Background: the front shaft of a belt conveyor on a boat must be adjustable in height. Its port bearing sits in a block that is clamped between two cheeks.

Measured from the shaft's axis, forward and up, at the highest setting:
- The cheeks are 23 mm apart. Behind the block is a wall at -37.3 mm; above, below and in front it is open.
- Two M5 bolts cross the cheeks at (-24, -69) and (28, -69) and clamp the block. They stay where they are while it is let down by up to 40 mm.
- Bearing: 12 x 24 x 6 mm, tight on the shaft, put in from the inboard side. Its outer ring must be free to float 0.5 mm each way along the shaft. In the middle of that float its outboard face is 3.5 mm from the outboard cheek, and the shaft ends 1.5 mm beyond it.
- Radial load up to 100 N, slow turning.
- Splashed with water and oil.
- 5 blocks a year.

Height is set by two upright slots, 5.5 mm wide, that run 40 mm up from the bolts' places. As the block goes down, the bolts travel from the slots' lower ends to their upper ends. Two slots 52 mm apart also keep it from turning.

The body is 85 x 134 mm and 22.6 mm thick. It slides between the cheeks with 0.4 mm to spare, and they close on it when the bolts are tightened. The front top corner has a radius of 32 mm.

The bearing's seat is 24.02 mm across, so the outer ring can slide. A 3 mm lip with an 18 mm eye stops it on the outboard side. A wider 25 mm mouth leads it in from inboard.

I print the block in PETG on its outboard face and then bore the seat, because a print alone isn't round enough. The model shows the seat as bored: it must be printed at 23 mm, which leaves 0.5 mm a side to take off. At 100 N the seat carries 100 / (24 x 6) = 0.7 MPa.

The model, in build123d:

```python
"""Port bearing block of the conveyor's front shaft. Its slots let the shaft down, which flattens the belt's entry into the water.

x runs forward from the shaft's axis, y up from the boat's keel (the axis is at y = 184), z inboard from the block's outboard face.
"""

from build123d import *

CLEAR = {3: 3.4, 4: 4.5, 5: 5.5}  # clearance holes for M3, M4, M5
INSERT_LENGTH = 6
LEAD_IN = 0.5
NOSE = (1006, 184)
SLIP = 0.02
END_FLOAT = 0.5
BEARING = (12, 24, 6)  # 6901-2RS
BLOCK_T = 22.6
SEAT_D, SEAT_LIP, SEAT_EYE, SEAT_LEAD = BEARING[1] + SLIP, 3, 18, 25
NOSE_BLOCK = (-37, 48, 98, 232)
NOSE_BLOCK_R = 32
NOSE_CLAMPS = ((-24, 115), (28, 115))
NOSE_DROP = 40
LOW = (Align.CENTER, Align.CENTER, Align.MIN)


def span(x0, x1, y0, y1, radius=0, mode=Mode.ADD):
    """A rectangle by its edges, in the open sketch."""
    with Locations(((x0 + x1) / 2, (y0 + y1) / 2)):
        if radius:
            RectangleRounded(abs(x1 - x0), abs(y1 - y0), radius, mode=mode)
        else:
            Rectangle(abs(x1 - x0), abs(y1 - y0), mode=mode)


def boss(d, z0, z1, at=((0, 0),), mode=Mode.ADD):
    """Upright cylinders between two heights, in the open part."""
    with Locations(*[(x, y, min(z0, z1)) for x, y in at]):
        Cylinder(d / 2, abs(z1 - z0), align=LOW, mode=mode)


def bore(d, z0, z1, at=((0, 0),)):
    boss(d, z0, z1, at, Mode.SUBTRACT)


def outline(points, mode=Mode.ADD):
    """A polygon in the open sketch, whichever way round its corners are listed."""
    points = [tuple(p)[:2] for p in points]
    area = sum(a[0] * b[1] - b[0] * a[1] for a, b in zip(points, points[1:] + points[:1]))
    Polygon(*(points if area > 0 else points[::-1]), align=None, mode=mode)


def turned(profile):
    """A solid of revolution about z through (diameter, z) corners."""
    with BuildPart() as part:
        with BuildSketch(Plane.XZ):
            outline([(d / 2, z) for d, z in profile])
        revolve(axis=Axis.Z)
    return part.part


def upright_slots(width, at, travel):
    """Slots that run from each point by travel, up or down."""
    with BuildSketch() as sketch:
        with Locations(*[(x, y + travel / 2) for x, y in at]):
            SlotCenterToCenter(abs(travel), width, rotation=90)
    return sketch.sketch


SEAT_TOP = SEAT_LIP + BEARING[2] + 2 * END_FLOAT + 1


def bearing_block(size, radii, seats, inserts):
    """size: aft, fore, bottom, top; radii: its aft and fore top corners. Each bearing slides in from the inner face, and a lip ends its float."""
    with BuildPart() as part:
        with BuildSketch() as sketch:
            span(*size)
            for x, radius in zip(size, radii):
                fillet(sketch.vertices().sort_by_distance((x, size[3]))[0], radius)
        extrude(amount=BLOCK_T)
        with Locations(*[(0, z) for z in seats]):
            add(turned([(0, 0), (SEAT_EYE, 0), (SEAT_EYE, SEAT_LIP), (SEAT_D, SEAT_LIP), (SEAT_D, SEAT_TOP), (SEAT_LEAD, SEAT_TOP + LEAD_IN), (SEAT_LEAD, BLOCK_T), (0, BLOCK_T)]), mode=Mode.SUBTRACT)
        if inserts:
            bore(5, 0, INSERT_LENGTH + 3, inserts)
    return part.part


with BuildPart() as part:
    add(bearing_block(NOSE_BLOCK, (3, NOSE_BLOCK_R), [NOSE[1]], ()))
    extrude(upright_slots(CLEAR[5], NOSE_CLAMPS, NOSE_DROP), amount=BLOCK_T, mode=Mode.SUBTRACT)

result = part.part
```
